The upper deck of a small quadcopter carries the battery and ties the camera cage to the tail. Please design it; we build 300 a year.

Measure from the craft's centre. The deck lies on six 5 mm posts with M3 threads: at (±8.5, 28 forward), (±11, 29.5 back) and (±9, 89.5 back) mm. At the front it locates two upright cage plates, each 2.5 mm thick, with inner faces 13.5 mm either side of the middle. Each has a slot 8.2 mm long and 3 mm high, centred 32 mm forward; nothing may stand out beyond the plates' outer faces. Their rear edges are 22.1 mm forward.

Two 3.4 mm battery leads must come up through the deck about 53 mm back, one each side of the middle. A battery is strapped on top, so no screw head may stand proud. It presses with 30 N in a pull-out.

One piece from the cage to the tail, 130 mm long, makes the two ends brace each other. It is routed from 2.5 mm phenolic laminate, which enters the 3 mm slots with room.

Two tabs at the front reach through the cage plates and end flush with their outer faces. The six holes are countersunk 6.72 mm wide, so M3 heads lie flush under the battery; the cone takes 1.8 mm of the thickness and leaves 0.7 mm below it.

Three pairs of windows save mass, and the rear pair lets the battery leads through. What is left must still carry the battery. With 30 N midway between the middle and tail posts, 60 mm apart, the moment is 450 N mm. The laminate beside the rear windows is 14 mm wide in all there, with a modulus of 14.7 mm³, so the stress is about 31 MPa.

The part in CadQuery (millimetres):

```python
"""Top plate."""

import math

import cadquery as cq

M3_CLEAR = 3.2
RELIEF = 2.2  # diameter of the round tab roots; the reliefs at the shoulders are 0.2 wider
SUNK_D = 6.72  # ISO 10642 M3
POST_L = 21
TOP_T = 2.5
POSTS = {"front": (8.5, -28), "middle": (11, 29.5), "tail": (9, 89.5)}
BAY = POST_L
RAIL_T = 3
SIDE_T = 2.5
X_RAIL = BAY / 2
X_SIDE = X_RAIL + RAIL_T
X_BRACE = X_SIDE + SIDE_T
X_SEAT = X_SIDE + 0.04  # the deck's sides stand 0.04 proud of the cage plates' inner faces, so that the cage's screws draw those plates hard against the deck
TOP_TAB = (-36, -28)
TOP_SHOULDER = -22
TAB_END = TOP_TAB[1] - RELIEF / 2  # the tab's round root lies within its slot, clear of the countersink
TOP_HALF = [(X_BRACE, TOP_TAB[0], 0.4), (X_BRACE, TAB_END, 0.4), (X_SEAT, TAB_END, RELIEF / 2), (X_SEAT, TOP_SHOULDER, 0), (15.6, TOP_SHOULDER, 0.5), (15.6, -20, 1), (13, -17, 4),
            (13.6, -5, 14), (18.4, 2.2, 1), (16, 6, 3), (16, 31, 4), (19.2, 35.8, 1), (15.5, 41, 6), (11.8, 79, 2), (9, 82.5, 1.5), (14.2, 86, 3), (13.4, 93.8, 4), (6.4, 93.8, 3), (0, 88, 6)]
WINDOW_FRONT = [(2.3, 14.3, 1.5), (11.4, 8, 1.5), (11.4, 23.8, 1.5), (6, 26.4, 1.5), (2.3, 23.2, 1.5)]
WINDOW_MIDDLE = [(2.3, 30.2, 1.5), (2.3, 41, 1.5), (9.8, 46.6, 1.5), (12, 35.2, 1.5), (7, 33.6, 1.5)]
WINDOW_REAR = [(2.2, 45.6, 1.5), (2.2, 72, 1.5), (7.8, 72, 1.5), (9.6, 50, 1.5)]


def outline(corners):
    """The closed outline through corners (x, y, radius)."""
    path = cq.Workplane("XY")
    points = [cq.Vector(x, y, 0) for x, y, _ in corners]
    for i, (point, corner) in enumerate(zip(points, corners)):
        radius = corner[2]
        back = (points[i - 1] - point).normalized()
        ahead = (points[(i + 1) % len(points)] - point).normalized()
        half_angle = back.getAngle(ahead) / 2
        setback = radius / math.tan(half_angle)
        start = point + back * setback
        path = path.lineTo(start.x, start.y) if i else path.moveTo(start.x, start.y)
        if radius:
            middle = point + (back + ahead).normalized() * (radius / math.sin(half_angle) - radius)
            end = point + ahead * setback
            path = path.threePointArc((middle.x, middle.y), (end.x, end.y))
    return path.close()


def flipped(corners):
    return [(-x, y, r) for x, y, r in reversed(corners) if x]


def whole(half):
    """A half outline and its mirror image across the y axis."""
    return half + flipped(half)


def pair(x, y):
    return [(x, y), (-x, y)]


POST_PLACES = [p for x, y in POSTS.values() for p in pair(x, y)]

plate = outline(whole(TOP_HALF)).extrude(TOP_T)
for window in (WINDOW_FRONT, WINDOW_MIDDLE, WINDOW_REAR):
    plate = plate.cut(outline(window).extrude(TOP_T)).cut(outline(flipped(window)).extrude(TOP_T))

reliefs = (
    cq.Workplane("XY")
    .pushPoints(pair(X_SIDE + 0.6, TOP_SHOULDER - RELIEF / 2 + 0.2))
    .circle(RELIEF / 2 + 0.1)
    .extrude(TOP_T)
)
plate = plate.cut(reliefs)

result = (
    plate.faces(">Z")
    .workplane(origin=(0, 0, TOP_T))
    .pushPoints(POST_PLACES)
    .cskHole(M3_CLEAR, SUNK_D, 90)
)
```
